Two identical rings face each other across a circle of magnets and hold magnetic fluid against a turning sleeve; together they seal a vacuum chamber against 2 bar. Design the ring.

On the common axis, the sleeve is magnetic steel of 85.00 mm, and it can run 0.1 mm off centre when hot. The housing bore is 110.015 mm, nonmagnetic; an O-ring of 104.4 × 3.1 mm must close the way round your outside. The magnets are 27 discs, 10 mm across and 6 mm long, all the same way up, centred on a 98 mm circle against your inner face. A plain ring of 103 mm bore bears on your outer face. You have 12 mm of length.

Count on 0.13 bar for each separate ring of fluid in the worst condition, with about 1 T where it is held. One side may see process gas, so no plating. We build 400 of these a year.

At 0.13 bar a ring, 2 bar needs sixteen rings of fluid. I give each pole eight lands, sixteen in all, for about 2.1 bar. The ring is 430: magnetic, and stainless without plating. It is turned from hollow bar, with bore and outside ground in one holding so that they are concentric.

The bore is 85.3 mm, a radial gap of 0.15 mm, so 0.05 mm remains when the sleeve is 0.1 mm off. Lands are 0.3 mm wide to crowd the flux, and the pockets between are 1.2 mm wide and 0.8 mm deep. With 0.6 mm chamfers at the ends they fill the 12 mm length.

Outside, 109.99 mm slides in the housing with 0.025 mm of play. The O-ring groove is 4.1 mm wide, with its floor at 105.2 mm for 22% squeeze.

A ring recess, 10.2 mm wide and 1 mm deep, keeps the magnets on their circle. They repel one another and so spread evenly, without 27 separate seats. The last pocket just overlaps it, leaving a 0.45 mm web.

The model, in OpenSCAD:

```openscad
// Pole ring.

$fn = 360;

LIP = 0.2;
GROOVE_W = 4.1;
GROOVE_DEPTH = 2.4;
BEARING_D = 110;
SEAT_D = BEARING_D + 0.015;  // housing bore, ground to +-0.005: the pole slides in it
SEAL_D = 85;
SEAL_GAP = 0.15;  // fits, run-out and growth at 80 C take 0.1 of the gap at most
POLE_D = SEAT_D - 0.025;
POLE_BORE = SEAL_D + 2 * SEAL_GAP;
POLE_W = 12;
POLE_GROOVE_D = BEARING_D - 2 * GROOVE_DEPTH;
LANDS = 8;
LAND_W = 0.3;
STAGE_W = 1.2;
STAGE_DEPTH = 0.8;  // the warm fluid's shear is 25 W at 1500 rpm
POLE_MOUTH = (POLE_W - LANDS * LAND_W - (LANDS - 1) * STAGE_W) / 2;  // chamfer up to the outer lands
STAGE_Z = [for (i = [0 : LANDS - 2]) POLE_MOUTH + LAND_W + i * (LAND_W + STAGE_W)];
MAGNET_CIRCLE = 98;
TRACK_W = 10.2;
TRACK_DEPTH = 1;  // ring recess in each pole, where the magnets space themselves
eps = 0.01;

// A ring's half section, between two diameters and two stations.
module band(inner, outer, start, end) {
    translate([inner / 2, start])
        square([(outer - inner) / 2, end - start]);
}

// Diamond that chamfers the section's corner at a diameter and station.
module rim(d, z, size) {
    translate([d / 2, z])
        circle(r = size, $fn = 4);
}

module pole() {
    rotate_extrude()
        difference() {
            band(POLE_BORE, POLE_D, 0, POLE_W);
            band(POLE_GROOVE_D, POLE_D + 2 * eps, (POLE_W - GROOVE_W) / 2, (POLE_W + GROOVE_W) / 2);
            band(MAGNET_CIRCLE - TRACK_W, MAGNET_CIRCLE + TRACK_W, POLE_W - TRACK_DEPTH, POLE_W + eps);
            for (z = STAGE_Z)
                band(SEAL_D, POLE_BORE + 2 * STAGE_DEPTH, z, z + STAGE_W);
            for (z = [0, POLE_W])
                rim(POLE_BORE, z, POLE_MOUTH);
            for (z = [0, (POLE_W - GROOVE_W) / 2, (POLE_W + GROOVE_W) / 2, POLE_W])
                rim(POLE_D, z, LIP);
        }
}

pole();
```
